A tilt shaft sticks out of each side of a camera head, and a round camera housing hangs on each end. This piece joins the two. Distances run outward along the shaft, from the head's middle.

The shaft is 20 mm thick and ends at 108 mm. It has an O-ring, 1.5 mm cord in a groove 17.5 mm across, centred at 91 mm, and a flat 1 mm deep and 8 mm long, centred at 100 mm and facing the housing's rear. The housing is a 6061 aluminium tube, 110 mm across with a 3 mm wall. Its axis crosses the shaft at 141 mm, and its near side has a 40 mm hole. The tube's rear end is open during assembly. The head's fixed cover ends at 84 mm.

Hands may twist a housing with 12 N m. Rain must stay out. 200 a year.

Turned from 6061 bar, this is a plain sleeve that is welded into the tube's side; the alloy matches the tube. Its outside is 39.9 mm for the 40 mm hole.

It runs from 85 to 108 mm. That leaves 1 mm to the fixed cover, puts 1 mm outside the tube for the weld, and covers the shaft to its end. The O-ring then lies 6 mm inside the bore, whose chamfered mouth leads it in.

The bore is 20.03 mm, a close sliding fit. It is reamed after welding, because the heat distorts it.

One M6 set screw, 15 mm from the inner end, presses on the shaft's flat. It faces the housing's rear, so a long key reaches it through the open tube. Whether a single screw holds 12 N m without working loose is to be tested.

The part in build123d (millimetres):

```python
"""Pod coupling. z = 0 is its inner end, 85 mm from the head's middle, and z runs outward; +x, here called AHEAD, points to the housing's rear."""

from build123d import *

LEAD_IN = 0.5
SHAFT_D = 20
SET_SCREW_Y = 100
COUPLING_D, COUPLING_Y, COUPLING_L = 40, 85, 23
HIGH = (Align.CENTER, Align.CENTER, Align.MAX)
UP = (0, 0, 1)
AHEAD = (1, 0, 0)
LEFT = (0, 1, 0)


def at(point, z=UP, x=None):
    """A place at this point whose z and x point the given ways."""
    return Plane(point, x_dir=x or (LEFT if abs(z[0]) > 0.9 else AHEAD), z_dir=z).location


def outline(points, plane=Plane.XY, radius=0):
    with BuildSketch(plane) as sketch:
        turn = sum(a[0] * b[1] - a[1] * b[0] for a, b in zip(points, [*points[1:], points[0]]))
        Polygon(*(points if turn > 0 else points[::-1]), align=None)
        if radius:
            fillet(sketch.vertices(), radius)
    return sketch.sketch


def lathe_points(steps):
    """(diameter, z) corners as (radius, z); a third number chamfers that corner."""
    plain, points = [Vector(s[0] / 2, s[1]) for s in steps], []
    for k, (corner, step) in enumerate(zip(plain, steps)):
        beside = (plain[k - 1], plain[(k + 1) % len(plain)])
        points += [corner + (other - corner).normalized() * step[2] for other in beside] if len(step) > 2 else [corner]
    return [(p.X, p.Y) for p in points]


def half_section(*steps):
    """The half section of a turned piece, to revolve about z."""
    return outline(lathe_points(steps), Plane.XZ)


def drill(d, depth, places):
    with Locations(*places):
        Cylinder(d / 2, depth, align=HIGH, mode=Mode.SUBTRACT)


bore, d = SHAFT_D + 0.03, COUPLING_D - 0.1
with BuildPart() as coupling:
    revolve(half_section((bore, 0, LEAD_IN), (d, 0, LEAD_IN), (d, COUPLING_L, LEAD_IN), (bore, COUPLING_L, LEAD_IN)), Axis.Z)
    drill(6, COUPLING_D / 2, [at((COUPLING_D / 2, 0, SET_SCREW_Y - COUPLING_Y), AHEAD)])

result = coupling.part
```
